Under the deck of an automatic truck, a sprung castor arm swings on a pin, and a bracket at each end of the pin carries it. The pin's axis lies across the truck, 151.5 mm below the deck's flat underside. The arm's hub with its bushes is 83 mm long and needs a little end play. The pin is 20 mm thick and 124 long, with a 9 mm wide groove, 17 mm across at its floor, centred 52 mm to each side of its middle; it must neither turn nor slip out. The arm pushes up with at most 2 kN on the pair; allow the same along the truck when the wheel meets a floor joint. With two arms on a truck, 240 brackets are needed a year.

The bracket is a hanging plate, laser cut from 20 mm S355 and welded to the deck. Two of them stand 84 mm apart, which leaves the hub 1 mm of play. Their middles then fall on the pin's grooves, 52 mm from the centre.

An M8 set screw comes up through the lower edge into the groove and locks the pin. The 20 mm plate leaves 6 mm on each side of that thread.

The plate widens from 60 mm at the bottom to 120 at the deck. Half of the push along the truck, 1 kN at 151.5 mm, gives about 3 MPa at the weld. Each pair is reamed in line after welding, because welding pulls the holes out of line.

CAD program (CadQuery, mm):

```python
"""Castor bracket, drawn flat. The origin lies on the pin's axis at one face of the plate; y points up to the deck and z along the pin, so FRONT here is down on the truck."""

import cadquery as cq

BAR_T = 20
PIN_D = 20
DECK_T, DECK_TOP = 15, 375
CASTOR_H = 195
SHIM_T, SHIMS = 3, 2  # one comes out from each castor for every 3 mm that the drive tyre wears
ARM_T = 15
ARM_LOW = CASTOR_H + SHIMS * SHIM_T
ARM_Z = ARM_LOW + ARM_T / 2
HANGER_R = 30

high = DECK_TOP - DECK_T - ARM_Z
bracket = (
    cq.Workplane("XY")
    .polyline([(-HANGER_R, -HANGER_R), (HANGER_R, -HANGER_R), (2 * HANGER_R, high), (-2 * HANGER_R, high)])
    .close()
    .extrude(BAR_T)
    .edges("|Z")
    .edges("<Y")
    .fillet(20)
    .faces("<Y")
    .workplane(origin=(0, -HANGER_R, BAR_T / 2))
    .hole(8, HANGER_R)  # set screw
    .faces(">Z")
    .workplane(origin=(0, 0, BAR_T))
    .hole(PIN_D)
)

result = bracket
```
